- Carries the steered drive unit of a pallet AGV; 200 a year. Datum: steering axis and top face; x toward the forks.
- Welded between side walls at y ±275, a front wall at x −127 and a back plate at x 120. A hood with corners of 71 mm inside radius passes round the front.
- Slewing ring: 226 mm outside, eight M10 on 206 mm from 22.5°, dowels of 8 mm at (0, ±103); wants a seat flat within 0.1 mm. The drive's 176 mm neck turns inside it.
- Within 105 mm of the axis, the gearbox sweeps 26 mm below the top face.
- Three posts with 14 mm spigots and M8 screws at (±48, −140) and (0, −172) set the steering gears' centres.
- Also M8 at (68, 166) and (68, 226), M6 at (89, 196), and cables down past the back plate near y 118.
- Load: 7.5 kN upward, with 2.7 kN sideways at the floor, 260 mm below.

The sweeping gearbox limits the thickness. 20 mm of S235 leaves 6 mm below, and still gives the M10 screws 18 mm of thread under the ring's seat.

The outline is plasma cut, which is accurate enough for edges that are welded. The front corners are cut off straight, inside the hood's round ones. A 64 mm wide notch, 32 mm deep, in the rear edge passes the cables.

Welding pulls the plate out of flat, so the ring's seat is milled afterwards, 230 mm across and 2 mm deep. The 183 mm bore clears the turning neck by 3.5 mm all round.

The dowel holes and the post seats, 14 mm by 5 deep, are drilled undersize and reamed in one jig after welding, because a drill alone cuts too wide for pressed dowels and close spigots. The gear centres then depend on that jig and not on the plasma cut.

The model, in FreeCAD:

```python
"""Deck. Built about the steering axis. The slewing ring's seat is milled flat after welding; its dowels and the seats of the posts set the centres of the steering gears."""

import math

import FreeCAD as App
import Part
from FreeCAD import Vector

SIDES = (-1, 1)
TIGHT = 0.02  # N7 seats and pressed pins


def polar(radius, angle):
    return radius * math.cos(math.radians(angle)), radius * math.sin(math.radians(angle))


WALL_HALF = 283
WALL_FRONT = -436
WALL_REAR = -169
WALL_T = 8
LIP_HALF = 200
WALL_IN = WALL_HALF - WALL_T
PLATE_T = 12
PLATE_X = WALL_REAR - PLATE_T
DECK_T = 20
DECK_HOLE = (-203, 118)
HORN_AT = (-212, 196)
STEER_X = -301
RING_D = 226
OUTER_PCD = 206
RING_SEAT_D, RING_SEAT_DEPTH, DECK_BORE = RING_D + 4, 2, 183
POST_SPIGOT = 14
SPIGOT_SEAT = 5
RING_DOWEL = 8
RING_DOWELS = [(0, s * OUTER_PCD / 2) for s in SIDES]
STEER_POSTS = [(-48, -140), (48, -140), (0, -172)]
PACK_AT = (-315, 196)
PACK_FOOT = 32
PACK_PITCH = 60


def circle_of(pcd, count, start):
    return [polar(pcd / 2, start + 360 * k / count) for k in range(count)]


def hole(radius, at=(0, 0), depth=DECK_T):
    """A cylinder down from the top of the deck."""
    return Part.makeCylinder(radius, depth, Vector(at[0], at[1], 0), Vector(0, 0, -1))


def upright_edges(shape):
    return [e for e in shape.Edges if e.BoundBox.ZLength > DECK_T / 2]


PACK_SCREWS = [(PACK_AT[0] + 50 + PACK_FOOT, PACK_AT[1] + s * PACK_PITCH / 2) for s in SIDES]

front, rear, corner = WALL_FRONT + WALL_T - STEER_X, PLATE_X - STEER_X, -58
points = [(rear, -WALL_IN), (rear, WALL_IN), (corner, WALL_IN), (front, LIP_HALF - 8), (front, 8 - LIP_HALF), (corner, -WALL_IN)]
profile = Part.makePolygon([Vector(x, y, -DECK_T) for x, y in points + points[:1]])
deck = Part.Face(profile).extrude(Vector(0, 0, DECK_T))
deck = deck.makeFillet(20, [e for e in upright_edges(deck) if abs(e.CenterOfMass.x - corner) < 0.01])

# the notch for the cables
notch = Part.makeBox(64, 64, DECK_T, Vector(rear - 32, DECK_HOLE[1] - 32, -DECK_T))
notch = notch.makeFillet(10, upright_edges(notch))

cuts = [notch, hole(DECK_BORE / 2)]
cuts += [hole(5, at) for at in circle_of(OUTER_PCD, 8, 22.5)]
cuts += [hole((RING_DOWEL - TIGHT) / 2, at) for at in RING_DOWELS]
cuts += [hole(4, at) for at in STEER_POSTS + [(x - STEER_X, y) for x, y in PACK_SCREWS]]
cuts.append(hole(3, (HORN_AT[0] - STEER_X, HORN_AT[1])))
cuts.append(hole(RING_SEAT_D / 2, depth=RING_SEAT_DEPTH))
cuts += [hole(POST_SPIGOT / 2, at, SPIGOT_SEAT) for at in STEER_POSTS]

# the point of the drill
point_r = (POST_SPIGOT - 0.5) / 2
point_h = point_r / math.tan(math.radians(118 / 2))
cuts += [Part.makeCone(point_r, 0, point_h, Vector(x, y, -SPIGOT_SEAT), Vector(0, 0, -1)) for x, y in STEER_POSTS]

for tool in cuts:
    deck = deck.cut(tool)

result = deck.removeSplitter()
Part.show(result)
```
